This is the cover at the very front of a robotic mower's bumper, the first thing that touches a tree or a shoe. Take x rearward from the front axle, z from the ground. It is screwed from below to a steel carrier whose top is at z = 95.7 and whose front edge has a radius of 395 mm about x = 164; the two 4.6 mm holes are at x = −216.7, y = ±63.7. End covers take over at y = ±81, with an outer face of 404 mm radius about the same centre. The whole bumper slides back 18 mm under the shell, whose edge is at z = 110. In the middle that edge has an opening, ±99 mm wide at z = 95 and ±64 mm at z = 121, which the cover should fill. It hits things with a 14.4 kg mower behind it at 0.45 m/s, and lives outdoors; we need 20,000 a year.

A hit carries ½ × 14.4 × 0.45² = 1.5 J. The steel carrier takes the force, so the cover only has to survive the contact. I mould it in PP with 2.5 mm walls, which dents and recovers. It must be a black, UV-stabilised impact copolymer: plain PP turns brittle in the sun, and cracks in frost.

The face continues the end covers' 404 mm radius and ends at about y = ±80.8. With the draft of both covers the seams are 0.3 mm wide at the bottom and 0.8 mm at the top. The upper edge is at z = 108.5, 1.5 mm below the shell, to slide under it without rubbing. In the middle a tongue rises to about z = 119 and fills the opening with 2 mm of gap. It slopes rearward as it rises.

Two 8.8 mm bosses stand on the carrier, and their pilot holes run up inside the tongue, so none shows from above. The lower edge is at z = 95, just below the carrier's top, so the lower 2 mm of the steel edge stay in view from the front. The underside is open, so one core forms the inside and both bosses.

The model, in CadQuery:

```python
"""Middle bumper."""

import math
import cadquery as cq

SIDES = (-1, 1)


def polar(r, degrees, at=(0, 0)):
    return at[0] + r * math.cos(math.radians(degrees)), at[1] + r * math.sin(math.radians(degrees))


DRAFT = 1
PIN_DRAFT = 0.55
TONGUE_NOTCH = [(99, 95), (64, 121)]  # (y, z)
TONGUE_NOTCH_R = 12
PILOT = 3.3
BOSS = 8.8
BUMPER_R, BUMPER_NOSE = 404, -240
BUMPER_CENTRE, BUMPER_TOP, BUMPER_SEAM, BUMPER_WALL = (BUMPER_NOSE + BUMPER_R, 0), 108.5, 81, 2.5
BUMPER_LOW = (95, 84)  # lower edge in the middle and at the ends
BEAM_Z = 93
BEAM_T = 2.66
BUMPER_SCREWS = [polar(386, 180 + s * 9.5, BUMPER_CENTRE) for s in SIDES]


def turned(points, inset=0):
    """A profile (r, z), moved inward by inset, revolved about the bumper's upright axis."""
    section = cq.Workplane("XZ", origin=(*BUMPER_CENTRE, 0)).polyline(points).close()
    if inset:
        section = section.offset2D(-inset)
    return section.revolve(360, (0, 0, 0), (0, 1, 0))


def bumper_below():
    """All that lies under the bumper's lower edge."""
    middle, ends = BUMPER_LOW
    corner, end, radius = BUMPER_SEAM + 20, 270, 1200
    slope = math.atan2(middle - ends + 2, end - corner)
    leg = radius * math.tan(slope / 2)
    flat = corner - leg
    y, z = corner + leg * math.cos(slope), middle - leg * math.sin(slope)
    return (
        cq.Workplane("YZ", origin=(-300, 0, 0))
        .moveTo(-end, 40)
        .lineTo(-end, ends - 2)
        .lineTo(-y, z)
        .tangentArcPoint((-flat, middle), relative=False)
        .lineTo(flat, middle)
        .tangentArcPoint((y, z), relative=False)
        .lineTo(end, ends - 2)
        .lineTo(end, 40)
        .close()
        .extrude(200)
    )


def bumper_body(wall=0):
    shoulder = BUMPER_R - 0.6
    body = turned(
        [
            (360, 78),
            (BUMPER_R + 0.3, 78),
            (shoulder, 104.5),
            (shoulder - (BUMPER_TOP - 104.5) * 6.4 / 6, BUMPER_TOP),
            (360, BUMPER_TOP),
        ],
        wall,
    )
    tongue = turned(
        [(360, 100), (BUMPER_R - 2, 100), (BUMPER_R - 2, 104), (BUMPER_R - 12, 120), (360, 120)],
        wall,
    )
    notch = (
        cq.Workplane("YZ", origin=(-300, 0, 0))
        .polyline(TONGUE_NOTCH + [(-y, z) for y, z in reversed(TONGUE_NOTCH)])
        .close()
        .offset2D(-(2 + wall))
        .extrude(150)
        .edges("|X")
        .edges(">Z")
        .fillet(TONGUE_NOTCH_R - 2 - wall)
    )
    return body.union(tongue.intersect(notch))


# The hollow, with the screw bosses left standing
screws = cq.Workplane("XY", origin=(0, 0, BEAM_Z + BEAM_T)).pushPoints(BUMPER_SCREWS)
bosses = screws.circle(BOSS / 2).extrude(125 - BEAM_Z - BEAM_T, taper=-DRAFT)
room = bumper_body(BUMPER_WALL).cut(bosses)

# The middle cover
back = (
    cq.Workplane("XY", origin=(*BUMPER_CENTRE, 70))
    .circle(BUMPER_R - 25)
    .extrude(60, taper=-DRAFT)
)
span = (
    cq.Workplane("XY", origin=(-200, 0, 80))
    .rect(200 + 2 * 0.3, 2 * (BUMPER_SEAM - 0.2 + 0.3))
    .extrude(50, taper=DRAFT)
)
pilots = (
    cq.Workplane("XY", origin=(0, 0, BEAM_Z + BEAM_T))
    .pushPoints(BUMPER_SCREWS)
    .circle(PILOT / 2)
    .extrude(116 - BEAM_Z - BEAM_T, taper=PIN_DRAFT)
)

result = (
    bumper_body()
    .cut(room)
    .cut(bumper_below())
    .cut(back)
    .intersect(span)
    .cut(pilots)
)
```
